Design the backbone, ribs and tail of a take-apart toy dinosaur, seen glowing through its clear trunk; weight is welcome behind the hips, to balance a heavy head, and the yearly need is 100,000. Taking the floor under the hip axis as datum (x to the tail, y up, z from the middle plane, in mm), both trunk skins carry 1.85 pins, 2 long, on post faces at z = ±6.5, at (-15.5, 45) and (9, 46.5), while the skull grips the neck between faces 2.4 apart, with 2.8 posts through it at (-21.2, 76.7) and (-22, 82.3). On each side it must clear a hip sleeve 12.3 across at (0, 40.5) that ends at z = 5.6, with a journal inside it to z = 3.0, and a shoulder sleeve 7.6 across at (-21, 42.5) that ends at z = 4.2, with a block 6 wide on its lower rear side (305 degrees from the x axis) that reaches 5.8 from its axis, and a peg and a leaf inside that reach in as far as z = 1.5; the room runs from x = -29.5 to 47, y = 25 to 88 and 10.7 to each side, and the only load is handling. In that room it must also clear the skins' seam bosses, which meet on the middle plane, 4.2 across at (-11, 76), (-25.5, 47.8), (-5.6, 27.3) and (45, 41.7) and 3.8 across at (26.6, 43.3). Ribs 1 wide also come in from the skins' walls on each side: to z = 0.3 at the tail, with their ends at (35.9, 41.1), (36.1, 34.7) and (29.7, 34.6), and over the back to z = 6.8 at (-13.3, 52.6) and z = 8.4 at (5.2, 48.5).

The skull's grip sets a flat web 2.4 mm thick, and everything else grows from it. One moulding in phosphorescent ABS, alike on both sides, parts on the middle plane, so the two mould plates mirror each other.

Fourteen ribs a side, five neck bones and six tail bones are rounded blades that stand straight out along the draw. They give the rib cage its depth without closed hoops, which would need slides.

Rump and tail have a solid core up to 4.4 mm thick, because weight there works against the head. The gate sits at the tail to feed it.

Pockets stop 2.7 mm from the middle at the hips and 1.2 mm at the shoulders, 0.3 mm clear of journal and peg. Hubs of 4.4 mm take the skins' pins in 2 mm holes, cored down to the web. The neck's two holes are 3.0 mm, so the skull's posts pass freely.

The part in FreeCAD (millimetres):

```python
"""Spine."""

import math
import FreeCAD as App
import Part
from FreeCAD import Vector

RIB = 1.0
GAP = 0.3  # bone to skin
DRAFT = math.tan(math.radians(1))
LEAN = math.tan(math.radians(3))  # most draft of the sculpted faces at their parting line; tall thin blades get less
STEEP = math.tan(math.radians(0.6))  # draft of the pin holes and of the gap over the hubs
LEAD = 0.3  # lead-in of pins and holes
PLAY = 0.15  # comes off the diameter of a plain pin or a journal
PIN_D = 2.0
PAST = 0.5  # a pin hole's cut starts half this far outside the hub's face
SHOULDER = (-21, 42.5)
HIP_FACE = 12.8
SHOULDER_FACE = 11.0
LEG_PLANE = 19.0  # where the skins of a leg part
SHOULDER_D = 5.2
SHOULDER_L = 6.8
LEAF_WAY = 305
LEAF_W = 2.4
LEAF_ROOT = 1.3
LEAF_GAP = 0.8
SLEEVE_WALL = 1.2
SPINE_POSTS = [(-15.5, 45), (9, 46.5)]
HUB_FACE, HUB_D, HUB_ROOM = 6.5, 4.4, (-3.8, 3.2, 4.8)  # the spine's hubs on these posts, and the gap in its ribs over them: from, to and width
NECK_CLICK, NECK_PIN = (-21.2, 76.7), (-22, 82.3)  # their posts pass through the spine
NECK_HOLE_D = 3.0
WEB, WEB_EDGE = 1.2, 0.6  # half thickness
BACKBONE = [(-22, 85.8), (-19, 83.5), (-17.5, 77), (-17.3, 70), (-16, 64), (-14, 58), (-10, 53.5), (-1, 53.2), (9, 51.5), (17, 47.3), (23, 42.6),
            (29, 40), (36, 39.6), (40.5, 41), (42.7, 41), (42.7, 38.8), (37, 36.4), (30, 36.2), (22, 38.2), (13, 38), (5, 35), (-4, 35.5), (-9, 42.5),
            (-16, 42), (-21.8, 44), (-23.2, 50.5), (-24.5, 60), (-24.5, 70), (-24.7, 78), (-24.8, 83.3)]
BACKBONE_SEAM = (-15.9, 63.6, 0.5)  # on the backbone's side, inside a neck bone
NECK_BONES = [((-27.5, 67), (-14.8, 67), 4.4, 2.1), ((-28.8, 63), (-12.7, 63.7), 4.9, 2.1), ((-28.5, 59), (-12.7, 60.4), 5, 2.1),
              ((-28, 54.7), (-12.5, 57.1), 5.1, 2.1), ((-27, 51), (-19, 52.4), 4, 2)]
RIBS = [((-23.9, 40.4), (-20.5, 49), 3.2, 2.6), ((-21, 34), (-15.7, 51.3), 5.6, 2.8), ((-17, 31), (-11.5, 53), 7, 2.9),
        ((-12.5, 29.3), (-7.7, 53.5), 8.4, 3.1), ((-8, 28.8), (-3.9, 53.6), 9.2, 3.1), ((-3.5, 29.3), (-0.1, 53.6), 9.5, 3.1),
        ((1, 30), (3.7, 53.3), 9.7, 3.1), ((5.3, 31.7), (7.4, 52.6), 9.9, 3), ((9.2, 33.7), (10.8, 51.7), 9.7, 2.2),
        ((12.2, 34.8), (13.5, 50.6), 9.1, 1.6), ((14.8, 36), (16, 49.4), 8.6, 1.6), ((17.4, 36.6), (18.5, 47.8), 8, 1.6),
        ((20, 36.6), (21, 46), 7.4, 1.6), ((22.6, 36.1), (23.5, 44), 6.7, 1.6)]
RIDGE = [(-12.5, 52), (-10, 50.8, -10.2, 53.7, 3.4, 0.7), (-2, 51, -2, 54, 4.2, 0.7), (7.5, 49.9, 8, 52.9, 4.2, 0.7), (15, 47, 16.3, 49.7, 3.7, 0.7),
         (20.3, 43.3, 22.2, 45.7, 2.4, 0.7), (23, 42.8)]
RUMP = [(2, 43), (4.5, 36.6, 5, 49.4, 2, 0.85), (12.5, 38.6, 13.5, 48.2, 2.2, 0.85), (21.5, 38.8, 22.3, 42.4, 2.2, 0.85), (29.5, 36.7, 29.8, 39.5, 2.2, 0.8),
        (36.5, 36.9, 36.2, 39.2, 2, 0.8), (40.6, 38.4, 40, 40.3, 1.7, 0.7), (42, 39.9)]
TAIL_BONES = [((25.3, 35.3), (26.1, 41.3), 5.9, 1.8), ((28.2, 34.6), (28.9, 41.2), 5.4, 1.9), ((31.3, 34.3), (31.7, 41.2), 4.9, 2),
              ((34.5, 34.4), (34.5, 41), 4.5, 2), ((37.7, 35), (37.2, 41.2), 4.2, 1.9), ((40.9, 36.2), (39.7, 41.9), 3.8, 1.8)]
HIP_POCKET = [(-9.3, 33.8), (3.7, 33.8), (3.5, 30), (7.5, 30), (8.8, 47.2), (-6.9, 47.2)]  # room for the hip's sleeve
PEG_POCKET = [(-26, 47), (-26, 39.5), (-17.9, 37.4), (-16.7, 42.7), (-17.9, 43.2), (-19.2, 45.2)]  # room for the shoulder's peg and leaf
HIP_TIP = 16.0


def xy(point):
    return point.x, point.y


def running(steps):
    """The running total of the steps, from 0."""
    return [sum(steps[:k], 0.0) for k in range(len(steps) + 1)]


def closed_course(points, steps):
    """Point and direction along a smooth closed curve; steps are the runs from each point to the next."""
    curve, lap = Part.BSplineCurve(), sum(steps)
    curve.interpolate(Points=points * 3 + points[:1], Parameters=running(steps * 3))
    return lambda t: curve.getD1(lap + t)


def inward(points):
    """Turns a direction along this outline into the unit normal that points into it."""
    turn = math.copysign(1, sum(p.cross(q).z for p, q in zip(points, points[1:] + points[:1])))
    return lambda way: Vector(-way.y, way.x, 0).normalize() * turn


def sewn(faces):
    """The solid that these faces enclose."""
    skin = Part.makeCompound(faces)
    skin.sewShape()
    body = Part.Solid(skin.Shells[0])
    if not body.isValid():
        body.fix(1e-6, 1e-6, 1e-3)
    return body


def arch(a, b, high, full):
    """A section from rim a over to rim b. Fullness 0.55 is an ellipse, 0.85 nearly square."""
    a, b, up = Vector(a.x, a.y, 0), Vector(b.x, b.y, 0), Vector(0, 0, high)
    half = (b - a) * 0.5
    lean = half * min(LEAN * full * up.z / half.Length, (1 - full) * 0.8)
    poles = [a, a + lean + up * full, a + half * (1 - full) + up, b - half * (1 - full) + up, b - lean + up * full, b]
    curve = Part.BSplineCurve()
    curve.buildFromPolesMultsKnots(poles, [4, 2, 4], [0.0, 1.0, 2.0], False, 3)
    return curve.toShape()


def pod(rows):
    """A rounded body that stands on Z = 0, lofted from tip to tip."""
    first, *inner, last = rows
    rim = [Vector(*first, 0), *(Vector(r[0], r[1], r[4]) for r in inner), Vector(*last, 0), *(Vector(r[2], r[3], -r[4]) for r in inner[::-1])]
    gaps = [(q - p).Length for p, q in zip(rim, rim[1:] + rim[:1])]
    steps = [(g + h) / 2 for g, h in zip(gaps, gaps[::-1])]
    course = closed_course(rim, steps)
    marks, fulls = running(steps), [r[5] for r in (inner[0], *inner, inner[-1])]
    stations = [(marks[k] + steps[k] * j / 3, fulls[k] + (fulls[k + 1] - fulls[k]) * j / 3) for k in range(len(rows) - 1) for j in range(3)]
    sections = []
    for t, full in [(steps[0] / 9, fulls[0]), *stations[1:], (marks[len(rows) - 1] - steps[len(rows) - 2] / 9, fulls[-1])]:
        a, b = course(t)[0], course(-t)[0]
        sections.append(Part.Wire([arch(a, b, a.z, full)]))
    hide = Part.makeLoft(sections, False, False, False, 8).Faces[0]
    rim_a, rim_b, tip_a, tip_b = sorted(hide.Edges, key=lambda edge: edge.CenterOfMass.z)
    chord_a, chord_b = [Part.makeLine(tip.Vertexes[0].Point, tip.Vertexes[-1].Point) for tip in (tip_a, tip_b)]
    loops = [[tip_a, chord_a], [tip_b, chord_b], [rim_a, chord_a, rim_b, chord_b]]
    return sewn([hide] + [Part.Face(Part.Wire(loop)) for loop in loops])


def slab(outline, high, edge, seam, levels=6):
    """A flat-topped body with a rounded edge, on a smooth outline. Its side is two faces, which meet at the outline's first point and at seam."""
    rim = [Vector(*p, 0) for p in outline]
    steps = [(q - p).Length for p, q in zip(rim, rim[1:] + rim[:1])]
    course, normal = closed_course(rim, steps), inward(rim)
    marks = [m + s * f for m, s in zip(running(steps), steps) for f in (0, 0.5)]
    contours = []
    for t in (k / levels for k in range(levels + 1)):
        z = high * t * (1.9 - 0.9 * t)
        points = [Vector(p.x, p.y, z) + normal(way) * (1.5 * DRAFT * z + edge * t ** 3) for p, way in map(course, marks)]
        curve = Part.BSplineCurve()
        curve.interpolate(Points=points, PeriodicFlag=True, Parameters=[*marks, sum(steps)])
        contours.append(Part.Wire([curve.toShape()]))
    around = Part.makeLoft(contours, False, False, False, 8).Faces[0].Surface
    u0, u1, v0, v1 = around.bounds()
    middle = around.parameter(Vector(*seam))[0]
    sides = []
    for start, end in ((u0, middle), (middle, u1)):
        surface = around.copy()
        surface.segment(start, end, v0, v1)
        sides.append(surface.toShape())
    rising = [sorted(side.Edges, key=lambda e: e.CenterOfMass.z) for side in sides]
    bottom, top = [Part.Face(Part.Wire([edges[k] for edges in rising])) for k in (0, -1)]
    return sewn(sides + [bottom, top])


def blade(a, b, high, thick):
    """Rows of a rib or a vertebra from a to b."""
    a, b = Vector(*a, 0), Vector(*b, 0)
    way = (b - a).normalize()
    side = Vector(-way.y, way.x, 0) * (thick / 2)
    rows = [(a + (b - a) * along, wide, part) for along, wide, part in ((0.05, 0.7, 0.45), (0.2, 0.95, 0.82), (0.5, 1, 1), (0.8, 0.95, 0.82), (0.95, 0.7, 0.45))]
    return [xy(a), *((*xy(p + side * wide), *xy(p - side * wide), high * part, 0.86) for p, wide, part in rows), xy(b)]


def turned(*profile):
    """A body of revolution about Z, from points of (radius, Z)."""
    corners = [(0, profile[0][1]), *profile, (0, profile[-1][1])]
    outline = Part.makePolygon([Vector(r, 0, z) for r, z in corners + corners[:1]])
    return Part.Face(outline).revolve(Vector(0, 0, 0), Vector(0, 0, 1), 360)


def boss(d, start, end):
    """d across at start, and growing by the draft toward end."""
    return turned((d / 2, start), (d / 2 + DRAFT * abs(end - start), end))


def tapered(corners, start, end, grow):
    """A prism on counterclockwise corners at Z = start, whose sides lie further out by grow at end."""
    base = [Vector(x, y, start) for x, y in corners]
    ways = [(q - p).normalize() for p, q in zip(base, base[1:] + base[:1])]
    outs = [Vector(way.y, -way.x, 0) for way in ways]
    rise = Vector(0, 0, end - start)
    top = [p + (m + n) * (grow / (1 + m.dot(n))) + rise for p, m, n in zip(base, outs[-1:] + outs[:-1], outs)]
    return Part.makeLoft([Part.makePolygon(points + points[:1]) for points in (base, top)], True, True)


def block(x0, x1, width, start, end):
    """A block from x0 to x1 at Z = start, which narrows by the draft toward end."""
    y = width / 2
    return tapered([(x0, -y), (x1, -y), (x1, y), (x0, y)], start, end, -STEEP * abs(end - start))


def socket(deep):
    """The hole for a plain pin that comes up through Z = 0."""
    r = PIN_D / 2
    return turned((r + LEAD / 2, -PAST / 2), (r + LEAD / 2, 0), (r, LEAD / 2), (r - STEEP * deep, deep))


SHOULDER_BORE, SHOULDER_SLEEVE_END = SHOULDER_D / 2, SHOULDER_FACE - SHOULDER_L
LEAF_FACE = SHOULDER_BORE + PLAY / 2
LEAF_POCKET = LEAF_FACE + LEAF_ROOT + LEAF_GAP
AT_LEAF = App.Placement(Vector(*SHOULDER, 0), App.Rotation(Vector(0, 0, 1), LEAF_WAY))


def shoulder_boss(start, end, grow):
    """The outline of the shoulder's sleeve and of the leaf's pocket beside it; it grows by the draft toward end."""
    outlines = []
    for z in (start, end):
        more = DRAFT * (z - start)
        r = SHOULDER_BORE + SLEEVE_WALL + grow + more
        x = LEAF_POCKET + RIB + grow + more
        y = LEAF_W / 2 + LEAF_GAP + RIB + grow + more
        corner = RIB + LEAD + more
        meet = math.sqrt(r ** 2 - y ** 2)
        bulge = corner * (1 - math.sqrt(0.5))
        a, b, c = Vector(meet, -y, z), Vector(x - corner, -y, z), Vector(x, corner - y, z)
        d, e, f = Vector(x, y - corner, z), Vector(x - corner, y, z), Vector(meet, y, z)
        outlines.append(Part.Wire([
            Part.LineSegment(a, b).toShape(),
            Part.Arc(b, Vector(x - bulge, bulge - y, z), c).toShape(),
            Part.LineSegment(c, d).toShape(),
            Part.Arc(d, Vector(x - bulge, y - bulge, z), e).toShape(),
            Part.LineSegment(e, f).toShape(),
            Part.Arc(f, Vector(-r, 0, z), a).toShape(),
        ]))
    return Part.makeLoft(outlines, True, True)


bones = [pod(blade(*bone)) for bone in NECK_BONES + RIBS + TAIL_BONES]
half = slab(BACKBONE, WEB, WEB_EDGE, BACKBONE_SEAM).multiFuse(bones + [pod(RIDGE), pod(RUMP)])
for pocket, floor in ((HIP_POCKET, LEG_PLANE - HIP_TIP - GAP), (PEG_POCKET, WEB)):
    half = half.cut(tapered(pocket, floor, floor + HIP_FACE, DRAFT * HIP_FACE))

half = half.multiFuse([boss(HUB_D, HUB_FACE, 0).translated(Vector(*at, 0)) for at in SPINE_POSTS])
for at in SPINE_POSTS:
    half = half.cut(block(*HUB_ROOM, 12, HUB_FACE).translated(Vector(*at, 0)))

# room for the shoulder's sleeve
sleeve_room = shoulder_boss(SHOULDER_SLEEVE_END - GAP, 12, GAP)
sleeve_room.Placement = AT_LEAF
half = half.cut(sleeve_room)

for at in SPINE_POSTS:
    hole = socket(HUB_FACE - WEB)
    hole.Placement = App.Placement(Vector(*at, HUB_FACE), App.Rotation(Vector(1, 0, 0), 180))
    half = half.cut(hole)
for at in (NECK_CLICK, NECK_PIN):
    half = half.cut(Part.makeCylinder(NECK_HOLE_D / 2, 4 * WEB, Vector(*at, -2 * WEB)))

spine = half.fuse(half.mirror(Vector(0, 0, 0), Vector(0, 0, 1))).removeSplitter()

result = spine
Part.show(result)
```
